Inside each large joint drive of a harvesting robot's arm, a plate must close off the gears from the motor and carry the rotor's bearings. Measure z backward from the ring gear's rear face.

- Housing: bore 54 mm, running on behind the gear. The plate is bonded in.
- Gears: the planets end 0.2 mm ahead of z = 0. The sun gear sits between them, on the end of the rotor's 8 mm shaft, which starts at z = 0.
- Bearings: two, 8 × 16 × 5 mm, side by side. A collar on the rotor's shaft meets the rear one at z = 11.
- Windings: from z = 3, outside 43 mm diameter.
- Rotor hub: turns from z = 5, outside 28.9 mm diameter.

The motor peaks at 0.92 N m, and its windings may reach 120 °C. We need 60 a year.

The plate has to put both bearings on the housing's axis, in the little room between gears and windings. I turn it from 6061, with rim and bearing seat cut in one chucking so that they share one axis.

The disc is 2 mm thick, which leaves 1 mm to the windings. Its front is flat, as the planets run 0.2 mm away. The rim is 53.95 mm, leaving 0.05 mm on diameter for the bond.

A 20 mm boss reaches back to z = 11 inside the rotor hub and holds both bearings, with 2 mm of wall round them. A 1 mm lip at the front, open to 14.5 mm, stops the outer ring and clears the shaft and the inner ring.

The seat is 15.99 mm, a 0.01 mm press fit. Aluminium outgrows steel by about 0.000011 per degree, so the grip is gone after 0.01 / (16 × 0.000011) = 57 degrees of warming, near 77 °C. The bearings therefore also get retaining compound.

The model, in CadQuery:

```python
"""Motor plate large. z = 0 is the ring gear's rear face, as in the brief, but z points forward here, so the plate lies at negative z."""

import cadquery as cq

MOTOR_PLATE = 2
PLATE_BOSS = 20
PLATE_LIP = 1
BOND = 0.05
SEAT_FIT = 0.01

LARGE = dict(gear=54)
BALL_BEARINGS = {"688": (8, 16, 5)}

s = LARGE

_, d, wide = BALL_BEARINGS["688"]
rim, back, seat, lip = (s["gear"] - BOND) / 2, -PLATE_LIP - 2 * wide, (d - SEAT_FIT) / 2, d / 2 - 0.75

plate = cq.Workplane("XY").circle(rim).extrude(-MOTOR_PLATE).faces(">Z").edges().chamfer(0.3)
boss = cq.Workplane("XY").workplane(offset=back).circle(PLATE_BOSS / 2).extrude(-MOTOR_PLATE - back).faces("<Z").edges().chamfer(0.5)

result = (
    plate.union(boss)
    .faces("<Z").workplane().hole(2 * seat, 2 * wide)
    .faces("<Z").edges(cq.selectors.RadiusNthSelector(0)).chamfer(0.3)
    .faces("<Z").workplane().hole(2 * lip)
)
```
